Visitors can reach the motor drum at a walking robot's right hip, and it runs hot. A guard has to keep fingers off the metal without stopping the air. Depths are from the drum's mounting face, outward from the leg.

- Drum: 114 mm across, with a rear face at depth 65. Cooling flutes lie between depth 27 and 61.5.
- Three M3 threads in the rear face, on a 106 mm circle at 60°, 180° and 300°. Between them six screw heads, 7 mm across and 4 mm high, stand on a 107 mm circle.
- Inside the thread circle, a raised neck of 94 mm stands behind the rear face, out to depth 77, and is closed by a metal lid. Two cables leave it at 0°, behind depth 66, and unplug under the lid.
- The frame ends at depth 18. A thigh fairing with a 131 mm bore swings past, out to depth 25.
- Openings no wider than 8 mm.
- Up to 80 °C at the drum; no load but a hand or a knock.
- It must come off without disturbing the drive.

Ten are needed a year.

Slanted openings all round a thick ring would mean a long indexed milling job in metal, and ten a year will not pay for a mould. Printed in PA12 powder they cost nothing extra. Nylon also stays cooler to the touch than aluminium and bears 80 °C when it is hardly loaded.

The bore is 114.5 mm, so the sleeve slides over the drum from outside. It covers depth 24 to 65. The 128 mm outside leaves 1.5 mm to the swinging fairing and holds fingers 7 mm off the metal. Beyond depth 55 it tapers to 119 mm.

Sixteen slots, 5.5 mm wide and 24 mm long, lean at 42°. They lie over the flutes and open about 20 cm² in all, with at least 11 mm of material between neighbours.

Three ears, 3 mm thick, lie on the drum's rear face under the M3 screws, clear of the neck and the cables. A shallow groove runs round the front.

The ring is closed, and the cables cross its way off. To remove it, switch the robot off, take the end cap off, open the neck's lid and unplug both cables; the drive itself stays bolted together.

A sleeve alone would leave the drum's end bare. Rear face, neck and lid are metal bolted to the drum, and at 80 °C they are well above the 65 °C or so at which bare metal burns skin in a second. So the end has a printed cap as well. It comes off by itself, since the lid under it must be opened before the sleeve can come off. It is 119 mm across and out to depth 80, with its inside 1 mm off the lid. At 2 mm thick it clears the drum's six screw heads by 0.5 mm. Its rim starts at depth 68, which leaves a 3 mm gap behind the sleeve for the air. Two notches at 0°, 9 mm wide and open toward the drum, let the cap slip on over the two 8 mm cables, which fill them to 0.5 mm a side. The tongue between them closes the 8 mm that one wide notch would leave open. The cap's feet, 2 mm thick, go on the ears under the same three screws, M3 x 8, put in through 6.5 mm holes in the cap's end. 
Sleeve and cap are printed as one, so that they stay together in the powder. Three webs of 1.5 x 2 mm hold the cap 1 mm further out than it sits on the drum. Snip them off flush before fitting, and the cap's feet come down on the ears.

The part in CadQuery (millimetres):

```python
"""Right hip sleeve and its end cap, as printed. z = 0 is the drum's mounting face, and depths run toward -z; 0° is +x."""

import math
import cadquery as cq

CLEAR = 3.4  # clearance of the M3 trim screws
LEAD = 0.5  # lead-in chamfer of seats and spigots
LARGE = dict(od=114, back=65, trim_circle=106, trims=3)  # waist, hip roll, hip pitch, knee
OUTER_SLEEVE = dict(d=128, start=24, shoulder=55, slots=(31, 49), seam=27)
SLEEVE_SLOTS, SLOT_WIDTH, SLOT_SLANT = 16, 5.5, 42
SLEEVE_END, EAR = 119, 3
END_CAP = dict(top=80, wall=2, access=6.5, notch=(9, 75), cables=16, web=(1.5, 2), gap=1)  # access: holes for the screws' heads; notch: width, and depth of its end; cables: their pitch; gap: between feet and ears in the print


def revolved(*points):
    """An outline of (radius, z), revolved about z."""
    return cq.Workplane("XZ").polyline(points).close().revolve(360, (0, 0, 0), (0, 1, 0))


def trim_holes(level, d, depth):
    """Cutters for the trim screws, from level upward."""
    return (
        cq.Workplane("XY", origin=(0, 0, level))
        .polarArray(LARGE["trim_circle"] / 2, 60, 360, LARGE["trims"])
        .circle(d / 2)
        .extrude(depth)
    )


def ears(level, thickness):
    """Rounded ears with clearance holes for the trim screws, from level upward."""
    return (
        cq.Workplane("XY", origin=(0, 0, level))
        .polarArray(LARGE["trim_circle"] / 2 + 1, 60, 360, LARGE["trims"])
        .rect(10, 14)
        .extrude(thickness)
        .edges("|Z")
        .fillet(3)
        .cut(trim_holes(level, CLEAR, thickness))
    )


form = OUTER_SLEEVE
hand = -1

bore, middle = LARGE["od"] / 2 + 0.25, -sum(form["slots"]) / 2
length = (form["slots"][1] - form["slots"][0]) / math.cos(math.radians(SLOT_SLANT))
outside, start, shoulder, back = form["d"] / 2, -form["start"], -form["shoulder"], -LARGE["back"]

part = revolved(
    (bore, start - LEAD),
    (bore + LEAD, start),
    (outside - 1, start),
    (outside, start - 1),
    (outside, shoulder),
    (SLEEVE_END / 2, shoulder - 3),
    (SLEEVE_END / 2, back),
    (bore, back),
)
part = part.edges(cq.selectors.NearestToPointSelector((0, 0, shoulder))).fillet(3)
part = part.union(ears(back - EAR, EAR))  # the end cap's feet lie on these ears, under the same screws

slot = (
    cq.Workplane(cq.Plane(origin=(bore - 3, 0, middle), xDir=(0, 0, 1), normal=(1, 0, 0)))
    .slot2D(length, SLOT_WIDTH, hand * SLOT_SLANT)
    .extrude(12)
)
for k in range(SLEEVE_SLOTS):
    part = part.cut(slot.rotate((0, 0, 0), (0, 0, 1), 360 * k / SLEEVE_SLOTS))

seam = (
    cq.Workplane("XY", origin=(0, 0, -form["seam"] - 0.5))
    .circle(outside + 1)
    .circle(outside - 0.6)
    .extrude(1)
)
part = part.cut(seam)

wall, r, rim = END_CAP["wall"], SLEEVE_END / 2, -LARGE["back"] - EAR
top = -END_CAP["top"]
width, notch_end = END_CAP["notch"]

# guards the drum's end; drawn where it sits on the drum
cap = revolved((0, top), (r, top), (r, rim), (r - wall, rim), (r - wall, top + wall), (0, top + wall))
cap = cap.edges("<Z").fillet(wall)
cap = cap.union(ears(rim - wall, wall)).cut(trim_holes(top, END_CAP["access"], wall))

notches = (
    cq.Workplane("XY", origin=(r, 0, rim))
    .rarray(1, END_CAP["cables"], 1, 2)
    .rect(10, width)
    .extrude(-(notch_end + rim))
)
cap = cap.cut(notches)  # open toward the drum, so that the cap slips over the cables

webs = (
    cq.Workplane("XY", origin=(0, 0, rim - 1))
    .polarArray(r - wall / 2, 30, 360, 3)
    .rect(*END_CAP["web"])
    .extrude(EAR + END_CAP["gap"] + 2)
)
cap = cap.union(webs)  # webs to the sleeve, snipped off after printing; they reach 1 mm into both

guard = part.union(cap.translate((0, 0, -END_CAP["gap"])))

result = guard
```
